Background: rock sections are studied by turning them under crossed polars and reading the angle. This part is the turning plate of that microscope's stage.

Requirements, with heights from its top face:
- Carry a 76 x 26 mm glass slide and 5 N. Two spring clips are held by M3 screws at x = ±22, y = -42.
- Turn on a ball bearing of 50 mm bore, 7 mm wide, whose inner ring lies between z = -8 and -15.
- Clear a fixed ring: bore 128.4 mm with its floor at z = -8.2, and top face at z = -2.7.
- Offer a surface to a radial M3 lock screw at z = -5.3.
- Read to 0.2 degree or better against a vernier whose edge lies 68.2 mm from the axis, its top at z = -0.5.
- Pass a cone of light from below, 30 degrees either side of the axis, onto a 7 mm field.
- Resist scratches from slides.
- 2,000 a year.

Reading and running true both depend on one axis, so the plate is turned from 6061 aluminium. Dark anodising gives it a hard face for glass to slide on.

The rim is 136 mm across, 0.2 mm short of the vernier. There a degree is 68 x π / 180 = 1.19 mm long, and a tenth is 0.12 mm, which a vernier shows. All 360 lines are engraved 0.2 mm deep, 2.5, 3.5 or 4.5 mm long for single, fifth and tenth degrees. They lie on a band 0.5 mm below the top, level with the vernier, where slides don't rub them. Without figures the 36 long lines would look alike and the user would have to count lines to find an angle, so each has its number, from 0 to 350, engraved as deep as the lines and read from outside. The figures are 2 mm high: between the long lines and the band's inner edge there is 68 - 4.5 - 61 = 2.5 mm, which leaves 0.25 mm clear above and below them.

Under the 2 mm rim a 128 mm skirt runs to z = -7.5. It gives the lock screw its surface and stays 0.7 mm above the ring's floor. A hub with a 50.02 mm seat presses into the bearing.

The light hole is 26 mm at the top and widens to 42 mm, well outside the cone. The M3 threads go through the 7.5 mm plate.

The model, in CadQuery:

```python
"""Stage."""

import cadquery as cq

STAGE_D = 136
STAGE_BAND_D = 122
STAGE_BAND_Z = -0.5
STAGE_SKIRT_D = 128
TICK_DEPTH = 0.2
BEARING_ID = 50
BEARING_W = 7
BEARING_Z = -15
CLIPS = [(-22, -42), (22, -42)]
FIGURE_W = 1.2
FIGURE_H = 2
FIGURE_PITCH = 1.6
FIGURES = {  # windows that leave strokes 0.25 wide, as x0, y0, x1, y1 from the middle of the figure's foot
    "0": [(-0.35, 0.25, 0.35, 1.75)],
    "1": [(-0.6, 0, -0.125, 2), (0.125, 0, 0.6, 2)],
    "2": [(-0.6, 1.125, 0.35, 1.75), (-0.35, 0.25, 0.6, 0.875)],
    "3": [(-0.6, 1.125, 0.35, 1.75), (-0.6, 0.25, 0.35, 0.875)],
    "4": [(-0.35, 1.125, 0.35, 2), (-0.6, 0, 0.35, 0.875)],
    "5": [(-0.35, 1.125, 0.6, 1.75), (-0.6, 0.25, 0.35, 0.875)],
    "6": [(-0.35, 1.125, 0.6, 1.75), (-0.35, 0.25, 0.35, 0.875)],
    "7": [(-0.6, 0, 0.35, 1.75)],
    "8": [(-0.35, 1.125, 0.35, 1.75), (-0.35, 0.25, 0.35, 0.875)],
    "9": [(-0.35, 1.125, 0.35, 1.75), (-0.6, 0.25, 0.35, 0.875)],
}


def section(*points):
    """Half section of a round piece, from (diameter, z) corners."""
    return cq.Workplane("XZ").polyline([(d / 2, z) for d, z in points]).close()


def tick(r0, r1, z, angle):
    """An engraved V line along a radius."""
    return (
        cq.Workplane("YZ", origin=(r0, 0, 0))
        .polyline([(0, z - TICK_DEPTH), (2 * TICK_DEPTH, z + TICK_DEPTH), (-2 * TICK_DEPTH, z + TICK_DEPTH)])
        .close()
        .extrude(r1 - r0)
        .rotate((0, 0, 0), (0, 0, 1), angle)
        .val()
    )


def figure(digit, x, foot, z, angle):
    """An engraved figure, a block less its windows, with its foot toward the rim."""

    def block(x0, y0, x1, y1):
        corner = (x + x0, y0 - foot, z - TICK_DEPTH)
        return cq.Workplane("XY", origin=corner).rect(x1 - x0, y1 - y0, centered=False).extrude(2 * TICK_DEPTH)

    shape = block(-FIGURE_W / 2, 0, FIGURE_W / 2, FIGURE_H)
    for window in FIGURES[digit]:
        shape = shape.cut(block(*window))
    return shape.rotate((0, 0, 0), (0, 0, 1), angle + 90).solids().val()


STAGE_TICKS = (2.5, 3.5, 4.5)  # lengths at each degree, fifth and tenth

seat, r = BEARING_Z + BEARING_W, STAGE_D / 2
stage = section(
    (26, 0), (STAGE_BAND_D, 0), (STAGE_BAND_D, STAGE_BAND_Z), (STAGE_D, STAGE_BAND_Z), (STAGE_D, -2.5), (STAGE_SKIRT_D, -2.5),
    (STAGE_SKIRT_D, seat + 0.5), (BEARING_ID + 4, seat + 0.5), (BEARING_ID + 4, seat), (BEARING_ID + 0.02, seat), (BEARING_ID + 0.02, BEARING_Z + 0.5),
    (BEARING_ID - 1, BEARING_Z), (42, BEARING_Z), (42, -6), (26, -1.5),
).revolve(360, (0, 0, 0), (0, 1, 0))

ticks = [tick(r - STAGE_TICKS[(a % 5 == 0) + (a % 10 == 0)], r + 0.5, STAGE_BAND_Z, a) for a in range(360)]
foot = (r - STAGE_TICKS[2] + STAGE_BAND_D / 2 + FIGURE_H) / 2  # midway between the long lines and the band's inner edge
numbers = [
    figure(digit, (k - (len(str(a)) - 1) / 2) * FIGURE_PITCH, foot, STAGE_BAND_Z, a)
    for a in range(0, 360, 10) for k, digit in enumerate(str(a))
]
stage = stage.cut(cq.Compound.makeCompound(ticks + numbers))

stage = stage.faces(">Z").workplane(origin=(0, 0, 0)).pushPoints(CLIPS).hole(3)

result = stage
```
